A wafer lies in an open pocket and is plunged into molten potassium hydroxide at up to 700 °C. This loose part keeps it from lifting out. The origin is the wafer's axis.

- The wafer is 150 mm across, with a flat toward +x, 69.3 mm from the axis. Its top lies 2.4 mm below the pocket's rim, which is 168 mm across and carries the part.
- Two upright legs, 20 mm wide and 3 mm thick, stand at y ±79 mm. The part slides up them for loading.
- One edge of each leg has notches 4 mm deep and 3.4 mm high, at the rim and 28 mm above. A turn of 3° must lock the part in either pair.
- A 3 mm pin stands up from the rim at x -78.5 mm.
- Melt must drain past the wafer's edge.
- Handled with gloves; 12 a year.

Nickel stands this melt, and its low-carbon grade stays ductile when hot. A flat ring does everything, so the laser cuts it whole from 3.04 mm sheet and tumbling takes off the burrs. In a 3.4 mm notch that thickness has 0.4 mm of play.

The ring is 168 mm outside and 160 mm inside, which leaves the wafer's edge open for draining. Four tabs reach in to radius 71 mm, 4 mm over the wafer's round edge. The tab at the flat misses it, but the other three, with the pocket's floor, still hold the wafer.

Slots 20.8 mm wide pass the legs. A turn of 3° moves the ring 4.1 mm there, and carries it nearly to the bottom of the notches. The slot for the pin is 12 mm wide, to allow the same turn, and has a twin opposite. These slots cut right through the rim, so the tabs also bridge them.

The part in CadQuery (millimetres):

```python
"""Holder keeper. Slides on the bail's legs, and is turned into their notches; its tabs keep the wafer from floating off."""

import cadquery as cq

PLATE = 3.04
HOLDER_D = 168
HOLDER_BORE = 160
KEEPER_T, KEEPER_TAB_R, KEEPER_TAB_W, KEEPER_PLAY = PLATE, 71, (22, 32), 0.4  # its tabs reach over the wafer's edge, and bridge the notches for back stop and bail
BAYONET = 4
PEG_D = 3
BACK_STOP_R = 78.5  # the pin, which is the wafer's back stop, stands so far from the axis
BAIL_W = 20
BAIL_T = PLATE
BAIL_SPAN = 158

tabs = (
    cq.Workplane("XY")
    .rect(HOLDER_BORE + 2, KEEPER_TAB_W[0])
    .extrude(KEEPER_T)
    .union(cq.Workplane("XY").rect(KEEPER_TAB_W[1], HOLDER_BORE + 2).extrude(KEEPER_T))
    .cut(cq.Workplane("XY").circle(KEEPER_TAB_R).extrude(KEEPER_T))
)
result = (
    cq.Workplane("XY")
    .circle(HOLDER_D / 2)
    .circle(HOLDER_BORE / 2)
    .extrude(KEEPER_T)
    .union(tabs)
)
for size, r in (((BAIL_W + 2 * KEEPER_PLAY, 2 * HOLDER_D), (BAIL_SPAN - BAIL_T) / 2), ((2 * HOLDER_D, PEG_D + 2 * BAYONET + 1), BACK_STOP_R - PEG_D / 2)):
    notches = (
        cq.Workplane("XY")
        .rect(*size)
        .extrude(KEEPER_T)
        .cut(cq.Workplane("XY").circle(r - KEEPER_PLAY).extrude(KEEPER_T))
    )
    result = result.cut(notches)
```
